Dust and splashes must stay out of an electrical cabinet when its door is shut. Please design the seal inside the door.

The cabinet's opening has an upstanding rim of 2 mm sheet, 498 × 554 mm outside and 19 mm high. It is made of two angles: two opposite corners are bent, with 4 mm radii, and at the other two the angles meet square, with a 0.3 mm gap between them. With the door shut, the rim's edge stops 7 mm from the door's inner face. The door is a shallow pan, 520 × 576 mm inside, centred on the rim. It hangs on two hinges along one long side and is drawn shut by two screws on the other, so the rim may meet the seal a few millimetres off centre.

The door is opened for service, perhaps monthly, and must shut by hand pressure before the screws go in. Temperatures are those of a packing hall. We build 60 cabinets a year, one seal each.

The rim is a thin edge, so it should sink into something soft. Closed-cell foam does that, keeps water out and needs little force by hand. At 10 mm thick, the 7 mm gap squeezes it by 30%, which leaves some travel for a door that is not quite flat.

The band is 14 mm wide and centred on the rim's sheet, so there are 6 mm on each side of the 2 mm edge for hinge play. Outside it measures 510 × 566 mm, which leaves 5 mm to the door's folded edges. Inside it is 482 × 538 mm.

The frame is one piece, because butt joints in strip foam would leak at the corners. The outer corners have a 14 mm radius and still cover the rim's own corners, with 2.7 mm to spare at the square ones. The foam closes only the top 3 mm of the gaps in those two corners, so both gaps must be welded shut over the rim's full height, or dust and splashes will pass below the seal.

The frame is cut on a steel-rule die, a simple tool, and glued into the door. Foam this thick gives under the rule, so its cut edges come out slightly hollow, which does no harm on a 14 mm band.

The model, in FreeCAD:

```python
"""Door gasket."""

import FreeCAD as App
import Part
from FreeCAD import Vector

SHEET_T = 2
BEND_R = 2
DOOR_W = 524
DOOR_L = 580
COLLAR_W = DOOR_W - 26
COLLAR_L = DOOR_L - 26
GASKET_W = 14
GASKET_T = 10


def rounded_box(width, length, height, radius):
    """Box centred on the Z axis, standing on XY, with rounded upright edges."""
    box = Part.makeBox(width, length, height, Vector(-width / 2, -length / 2, 0))
    uprights = [e for e in box.Edges if abs(e.CenterOfMass.z - height / 2) < 1e-6]
    return box.makeFillet(radius, uprights)


outer = rounded_box(COLLAR_W + GASKET_W - SHEET_T, COLLAR_L + GASKET_W - SHEET_T, GASKET_T, GASKET_W)  # the collar squeezes it to 7
inner = rounded_box(COLLAR_W - GASKET_W - SHEET_T, COLLAR_L - GASKET_W - SHEET_T, GASKET_T, BEND_R)
gasket = outer.cut(inner)

result = gasket
Part.show(result)
```
